Where a servo's lead leaves its case, something must keep tugs and bends off the soldered joints. Datum: centre of the opening, on the case's outer face.

- Opening: 5.6 mm wide, 3.0 mm high, corners of 0.5 mm, in a wall 1.0 mm thick. It is split at mid-height between two case parts that are screwed together.
- Lead: three cores side by side, each 1.25 mm, threaded through before soldering.
- The lead is pulled and bent by hand in any direction.
- It may reach 7 mm out from the wall and 3 mm in.
- Fitted by hand without glue; 500,000 a year.

Because the opening is split, the relief can be a spool dropped into one half and shut in by the other. A flange on each side of the wall, 7.0 x 4.4 x 1.2 mm, is larger than the opening and takes pull and push.

The grip comes from the closing case. The neck is 3.4 mm high in a 3.0 mm opening, so the screws squeeze it by 0.4 mm onto the lead. That needs a soft material, and TPE moulds quickly. The neck is 1.1 mm long, a close fit on the wall.

Outside, a 4.2 mm nose tapers from 6.2 x 3.8 to 5.4 x 2.9 mm. It grows more flexible toward its tip, so the lead bends in a curve instead of at the wall. One flat slot, 3.75 x 1.25 mm, fits all three cores; a core pin pulled along the lead's direction forms it.

CAD program (FreeCAD, mm):

```python
"""Strain relief. Along x, with the case's outer face at x = 0."""

import math

import FreeCAD as App
import Part
from FreeCAD import Vector

RELIEF_FLANGE = (1.2, 7.0, 4.4)  # length, width, height
RELIEF_NOSE, RELIEF_ROOT, RELIEF_TIP = 4.2, (6.2, 3.8), (5.4, 2.9)
RELIEF_NECK, RELIEF_NECK_L, RELIEF_R = (5.6, 3.0), 1.1, 0.5
RELIEF_SQUEEZE = 0.4  # the neck is higher than its notch, so the closed case presses it onto the lead
CORE_D = 1.25


def across_x(x, width, height, r):
    y, z = width / 2, height / 2
    a, b = y - r, z - r  # centres of the corner arcs
    m = r * math.sqrt(0.5)
    outline = [
        Part.LineSegment(Vector(x, -a, -z), Vector(x, a, -z)),
        Part.Arc(Vector(x, a, -z), Vector(x, a + m, -b - m), Vector(x, y, -b)),
        Part.LineSegment(Vector(x, y, -b), Vector(x, y, b)),
        Part.Arc(Vector(x, y, b), Vector(x, a + m, b + m), Vector(x, a, z)),
        Part.LineSegment(Vector(x, a, z), Vector(x, -a, z)),
        Part.Arc(Vector(x, -a, z), Vector(x, -a - m, b + m), Vector(x, -y, b)),
        Part.LineSegment(Vector(x, -y, b), Vector(x, -y, -b)),
        Part.Arc(Vector(x, -y, -b), Vector(x, -a - m, -b - m), Vector(x, -a, -z)),
    ]
    return Part.Wire([e.toShape() for e in outline])


RELIEF_FROM, RELIEF_TO = -RELIEF_NECK_L - RELIEF_FLANGE[0], RELIEF_FLANGE[0] + RELIEF_NOSE

length, width, height = RELIEF_FLANGE
outer_flange = Part.Face(across_x(0, width, height, RELIEF_R)).extrude(Vector(length, 0, 0))
nose = Part.makeLoft(
    [across_x(length, *RELIEF_ROOT, RELIEF_R), across_x(RELIEF_TO, *RELIEF_TIP, RELIEF_R)], True
)
neck = Part.Face(
    across_x(-RELIEF_NECK_L, RELIEF_NECK[0], RELIEF_NECK[1] + RELIEF_SQUEEZE, RELIEF_R)
).extrude(Vector(RELIEF_NECK_L, 0, 0))
inner_flange = Part.Face(across_x(RELIEF_FROM, width, height, RELIEF_R)).extrude(Vector(length, 0, 0))
relief = outer_flange.multiFuse([nose, neck, inner_flange])

# slot for the three cores, side by side
r = CORE_D / 2
slot = Part.Wire([e.toShape() for e in [
    Part.LineSegment(Vector(RELIEF_FROM, -CORE_D, -r), Vector(RELIEF_FROM, CORE_D, -r)),
    Part.Arc(
        Vector(RELIEF_FROM, CORE_D, -r), Vector(RELIEF_FROM, CORE_D + r, 0), Vector(RELIEF_FROM, CORE_D, r)
    ),
    Part.LineSegment(Vector(RELIEF_FROM, CORE_D, r), Vector(RELIEF_FROM, -CORE_D, r)),
    Part.Arc(
        Vector(RELIEF_FROM, -CORE_D, r), Vector(RELIEF_FROM, -CORE_D - r, 0), Vector(RELIEF_FROM, -CORE_D, -r)
    ),
]])
relief = relief.cut(Part.Face(slot).extrude(Vector(RELIEF_TO - RELIEF_FROM, 0, 0)))

result = relief
Part.show(result)
```
